This pulley turns a 32 mm wide AT20 belt through a corner, with 78 teeth and up to 1,000 N m from the motor, or 1,220 N m from the brake if the mains fail at full speed. Every 39 teeth the belt carries a clamp, 16 mm wide, that reaches 13.4 mm inside the pitch line and must pass freely. A steel hub centres in it with an 84 mm spigot; its 114 mm flange sits 3.5 mm below the belt's middle, with eight M6 screws on a 95 mm circle and four 5 mm spring pins on 99 mm, and the pins reach 13 mm into the pulley. Flange rings 3 mm thick go on both faces, each with twelve M4 screws on a 468 mm circle, and the faces are at most 34 mm apart so that the clamps' heads clear the rings. We make 80 a year, and our lathe can't take half a metre.

At 493.7 mm across, the body is too large for the lathe. It starts as a plasma-cut 6061 disc, and the mill cuts half the tooth width from each side, so a short cutter reaches.

The 33 mm thickness gives the belt 0.5 mm a side. Two opposed pockets, 39 teeth apart, take the clamps. Their floor is at a radius of 227.5 mm, 7.4 mm clear of the clamp, and their sides flare outward.

A dish 16 mm deep takes weight out and, with a further 4 mm recess, puts the hub's flange at its height. The web is 17 mm thick, and 13 mm under the hub, the full reach of the pins. If the four pins carried all 1,220 N m, each would see 6.2 kN, or 95 MPa on the aluminium.

The rim keeps its full thickness out to the teeth, so both rings' M4 threads fit, 10.5 mm deep from each face.

CAD program (CadQuery, mm):

```python
"""Pulley. Origin on its axis, in the lower face; the belt's middle is at z = 16.5."""

import math
import cadquery as cq

TOOTH_PITCH, PULLEY_TEETH = 20, 78
PITCH_R = PULLEY_TEETH * TOOTH_PITCH / (2 * math.pi)
BELT_LAND = 1.42
PULLEY_R, PULLEY_T = PITCH_R - BELT_LAND, 33
GROOVE_W, GROOVE_DEPTH, GROOVE_ANGLE, TOOTH_TIP, GROOVE_ROOT = 10.6, 5, 25, 1.5, 3.2  # root radius
POCKET_R, POCKET_FLOOR, POCKET_FLARE = 15, 227.5, 32
DISH_R, DISH_DEPTH = 217, 16
FLANGE_SCREW_R = 234
FLANGE_SCREWS = 12
WEB_SLOT_R, WEB_SLOT_W, WEB_SLOT_ANGLE, WEB_HOLE = 65, 10, 22, 6
HUB_SINK_D = 115
HUB_SINK = 4
HUB_SCREW_R = 47.5
HUB_SCREWS = 8
HUB_BODY = 84
HUB_PIN_R, HUB_PINS = 49.5, 4  # spring pins between the screws carry the torque
SPRING_PIN_D = 5
FLANGE_THREAD = 10.5
PITCH = {3: 0.5, 4: 0.7, 5: 0.8, 6: 1, 8: 1.25, 10: 1.5}
RUN_OUT = 2.5  # pitches of core hole under a blind thread
LEAD = 0.5  # lead-in chamfers
EDGE_BREAK = 0.3  # on cut edges that a hand meets


def polar(r, degrees):
    return r * math.cos(math.radians(degrees)), r * math.sin(math.radians(degrees))


def pocket_cutter():
    """Room for a belt clamp, in the rim on +x."""
    centre, reach = POCKET_FLOOR + POCKET_R, 2 * POCKET_R
    (tx, ty), (dx, dy) = polar(POCKET_R, 90 + POCKET_FLARE / 2), polar(reach, POCKET_FLARE / 2)
    return (
        cq.Workplane("XY")
        .moveTo(centre + tx, ty)
        .threePointArc((POCKET_FLOOR, 0), (centre + tx, -ty))
        .lineTo(centre + tx + dx, -ty - dy)
        .lineTo(centre + tx + dx, ty + dy)
        .close()
        .extrude(PULLEY_T)
    )


def groove_cutter():
    """One AT20 tooth gap, in the rim on +x."""
    root, reach = PULLEY_R - GROOVE_DEPTH, 2 * GROOVE_DEPTH
    mouth = GROOVE_W / 2 + reach * math.tan(math.radians(GROOVE_ANGLE))
    return (
        cq.Workplane("XY")
        .polyline([(root, -GROOVE_W / 2), (root + reach, -mouth), (root + reach, mouth), (root, GROOVE_W / 2)])
        .close()
        .extrude(PULLEY_T)
        .edges("|Z and <X")
        .fillet(GROOVE_ROOT)
    )


def slot_cutter():
    """One curved slot of the web, on +x."""
    inner, outer, half = WEB_SLOT_R - WEB_SLOT_W / 2, WEB_SLOT_R + WEB_SLOT_W / 2, WEB_SLOT_ANGLE / 2
    return (
        cq.Workplane("XY")
        .moveTo(*polar(inner, -half))
        .threePointArc((inner, 0), polar(inner, half))
        .tangentArcPoint(polar(outer, half), relative=False)
        .threePointArc((outer, 0), polar(outer, -half))
        .tangentArcPoint(polar(inner, -half), relative=False)
        .close()
        .extrude(PULLEY_T)
    )


pocket, groove, slot = pocket_cutter().val(), groove_cutter().val(), slot_cutter().val()

# toothed rim
pulley = (
    cq.Workplane("XY")
    .circle(PULLEY_R)
    .extrude(PULLEY_T)
    .polarArray(0, 180 / PULLEY_TEETH, 360, PULLEY_TEETH)  # those beside a pocket open into it
    .eachpoint(lambda loc: groove.moved(loc), combine="cut")
    .polarArray(0, 0, 360, 2)
    .eachpoint(lambda loc: pocket.moved(loc), combine="cut")
    .edges("|Z")
    .filter(lambda e: math.hypot(e.Center().x, e.Center().y) > PULLEY_R - 0.01)
    .fillet(TOOTH_TIP)
)

# bore, hub's seat and dish
web_top = PULLEY_T - DISH_DEPTH
seat = web_top - HUB_SINK
recess = (
    cq.Workplane("XZ")
    .polyline([
        (0, 0),
        (HUB_BODY / 2, 0),
        (HUB_BODY / 2, seat - LEAD),
        (HUB_BODY / 2 + LEAD, seat),  # it also clears the turned corner under the hub's flange
        (HUB_SINK_D / 2, seat),
        (HUB_SINK_D / 2, web_top),
        (DISH_R - DISH_DEPTH, web_top),
        (DISH_R, PULLEY_T),
        (0, PULLEY_T),
    ])
    .close()
    .revolve(360, (0, 0, 0), (0, 1, 0))
)
pulley = (
    pulley.cut(recess)
    .polarArray(0, 90, 360, 2)
    .eachpoint(lambda loc: slot.moved(loc), combine="cut")
)

for r, first, count, d in (
    (WEB_SLOT_R, 0, 2, WEB_HOLE),
    (HUB_SCREW_R, 180 / HUB_SCREWS, HUB_SCREWS, 6),
    (HUB_PIN_R, 0, HUB_PINS, SPRING_PIN_D),
):
    pulley = pulley.polarArray(r, first, 360, count).circle(d / 2).cutBlind(PULLEY_T)

web = pulley.faces("|Z").filter(lambda f: f.Area() > math.pi * (DISH_R - DISH_DEPTH) ** 2 / 2).vals()  # the dish's floor and the underside
edges = [e for f in web for wire in f.innerWires() if wire.Length() > 2 * math.pi * WEB_SLOT_W for e in wire.Edges()]
pulley = pulley.newObject(edges).chamfer(EDGE_BREAK)  # slots, bore and the hub's seat

# M4 threads for the flanges, from both sides
for side in (">Z", "<Z"):
    pulley = (
        pulley.faces(side)
        .workplane(origin=(0, 0, 0))
        .polarArray(FLANGE_SCREW_R, 180 / FLANGE_SCREWS, 360, FLANGE_SCREWS)
        .cboreHole(4 - PITCH[4], 4, FLANGE_THREAD, FLANGE_THREAD + RUN_OUT * PITCH[4])
    )

result = pulley
```
